The helicopter's electronics should come out as one unit, and this part carries them. It hangs from four M6 tapped posts that face down, all at one level: two pairs, 580 mm apart lengthwise and 341.6 across. Datum: the front pair's middle, at the posts' faces.

Behind it sit, on the centre line, a box on four M4 dampers (140 x 100 pattern) at 120; a radio and a regulator at 380, 95 to each side, each on two M5 screws 70 x 44 apart; two batteries at 535, 70 to each side, on M5 screws 110 x 70 apart; and between them a switch with a 12 mm bush. The tallest is 70 mm. All told it's about 5 kg, at up to 2.5 g.

To remove it, we lower it 100 mm and slide it out over a fuel tank, so this part may reach at most 150 mm below the posts. Before that, hands must get at the box's plugs from both sides. Four are on its front face, and reach from 25 mm behind the front posts to 15 ahead of them; four are on its rear face, 215 to 255 behind these posts. Forty a year.

5 kg at 2.5 g is 123 N. The batteries are about half of the mass and sit near the rear posts, so these take about 40 N each, and the front ones about 20. That's little, so stiffness and access decide the shape. One sheet of 1.5 mm 5052 does it all: laser cut, then bent four times into a trough with a flange along each top edge. 5052 takes the 6 mm bends without cracking. The laser leaves sharp edges, and hands reach in over them, so those of the outline and of the opening under the box are broken by 0.2 mm on both faces before the sheet is bent.

The floor's underside lies 140 mm below the posts, inside the 150 allowed, and leaves room above the batteries. The trough is 280 mm wide and 650 long.

Full-height sides would hide the rear plugs, so between the four hangers they are cut down to a rim 32 mm high. The rim still stiffens the floor along its whole length. The hangers keep their width at the top, round the M6 holes, and run into the rim with a generous curve. The front pair hides the front plugs from the side; hands reach these round the hangers, through the trough's open front end, which lies 15 mm ahead of the plugs.

All mounting holes are cut to the units' patterns. A 110 x 220 mm opening under the box saves 0.1 kg.

The model, in CadQuery:

```python
"""Tray. Its sides are cut down to a low rim between the four hangers. x runs aft and z up; the brief's datum lies at (560, 0, 1160)."""

import math
import cadquery as cq

LEAN = 13
FLOOR_Z, FLOOR_Y, TOP_Z = 600, 307, 1190
TOP_Y = FLOOR_Y - (TOP_Z - FLOOR_Z) * math.tan(math.radians(LEAN))
POST_OUT = 30
EDGE_BREAK = 0.2  # on the cut edges that a hand meets
TRAY_X, TRAY_Z, TRAY_Y, TRAY_T, TRAY_POST_X = (530, 1180), 1020, 140, 1.5, (560, 1140)
BOX_AT = (680, 0)
RADIO_AT, REGULATOR_AT, BATTERY_AT = (940, -95), (940, 95), {-1: (1095, -70), 1: (1095, 70)}
STUD_HOLE = 12.5
SWITCH_AT = (1095, 0)
CLEARANCE = {3: 3.4, 4: 4.5, 5: 5.5, 6: 6.6, 8: 9, 10: 11, 12: 13}


def grid(xs, ys):
    return [(x, y) for x in xs for y in ys]


BATTERY_SCREWS = grid((-55, 55), (-35, 35))
MODULE_SCREWS = [(-35, -22), (35, 22)]
DAMPERS = grid((-70, 70), (-50, 50))
TRAY_TOP, TRAY_RIM, TRAY_R = TOP_Z - POST_OUT, TRAY_Z + 32, 4 * TRAY_T
TRAY_POSTS = grid(TRAY_POST_X, (-TOP_Y, TOP_Y))

units = [(BOX_AT, 4, DAMPERS), (RADIO_AT, 5, MODULE_SCREWS), (REGULATOR_AT, 5, MODULE_SCREWS)] + [(centre, 5, BATTERY_SCREWS) for centre in BATTERY_AT.values()]
rim, (first, last) = TRAY_RIM, TRAY_POST_X
outer_r = TRAY_R + TRAY_T
flange_y = TOP_Y + 12

# bent sheet: the underside from left to right, then back along the upper side
tray = (
    cq.Workplane("YZ", origin=(TRAY_X[0], 0, 0))
    .moveTo(-flange_y, TRAY_TOP - TRAY_T)
    .lineTo(-TRAY_Y - TRAY_R, TRAY_TOP - TRAY_T)
    .tangentArcPoint((-TRAY_Y, TRAY_TOP - outer_r), relative=False)
    .lineTo(-TRAY_Y, TRAY_Z + outer_r)
    .tangentArcPoint((-TRAY_Y + outer_r, TRAY_Z), relative=False)
    .lineTo(TRAY_Y - outer_r, TRAY_Z)
    .tangentArcPoint((TRAY_Y, TRAY_Z + outer_r), relative=False)
    .lineTo(TRAY_Y, TRAY_TOP - outer_r)
    .tangentArcPoint((TRAY_Y + TRAY_R, TRAY_TOP - TRAY_T), relative=False)
    .lineTo(flange_y, TRAY_TOP - TRAY_T)
    .lineTo(flange_y, TRAY_TOP)
    .lineTo(TRAY_Y + TRAY_R, TRAY_TOP)
    .tangentArcPoint((TRAY_Y - TRAY_T, TRAY_TOP - outer_r), relative=False)
    .lineTo(TRAY_Y - TRAY_T, TRAY_Z + outer_r)
    .tangentArcPoint((TRAY_Y - outer_r, TRAY_Z + TRAY_T), relative=False)
    .lineTo(-TRAY_Y + outer_r, TRAY_Z + TRAY_T)
    .tangentArcPoint((-TRAY_Y + TRAY_T, TRAY_Z + outer_r), relative=False)
    .lineTo(-TRAY_Y + TRAY_T, TRAY_TOP - outer_r)
    .tangentArcPoint((-TRAY_Y - TRAY_R, TRAY_TOP), relative=False)
    .lineTo(-flange_y, TRAY_TOP)
    .close()
    .extrude(TRAY_X[1] - TRAY_X[0])
)

# sides cut down to the rim between the hangers
side_cut = (
    cq.Workplane("XZ")
    .polyline([(first + 30, TOP_Z), (first + 30, TRAY_TOP - 20), (first + 70, rim), (last - 70, rim), (last - 30, TRAY_TOP - 20), (last - 30, TOP_Z)])
    .close()
    .extrude(FLOOR_Y, both=True)
    .edges("|Y").edges("<Z").fillet(20)
)
# opening in the floor under the box
opening = cq.Workplane("XY", origin=(*BOX_AT, TRAY_Z)).box(110, 220, 10).edges("|Z").fillet(15)
tray = tray.cut(side_cut).cut(opening)

tray = (
    tray.faces()
    .filter(lambda face: any(round(edge.Length(), 2) == TRAY_T for edge in face.Edges()))  # only these have edges that cross the sheet's thickness
    .edges()
    .filter(lambda edge: round(edge.Length(), 2) != TRAY_T)
    .chamfer(EDGE_BREAK)
)

tray = tray.copyWorkplane(cq.Workplane("XY", origin=(0, 0, TRAY_TOP)))
for (x, y), d, screws in units:
    tray = tray.pushPoints([(x + dx, y + dy) for dx, dy in screws]).hole(CLEARANCE[d])
tray = tray.pushPoints(TRAY_POSTS).hole(CLEARANCE[6])
tray = tray.pushPoints([SWITCH_AT]).hole(STUD_HOLE)

result = tray
```
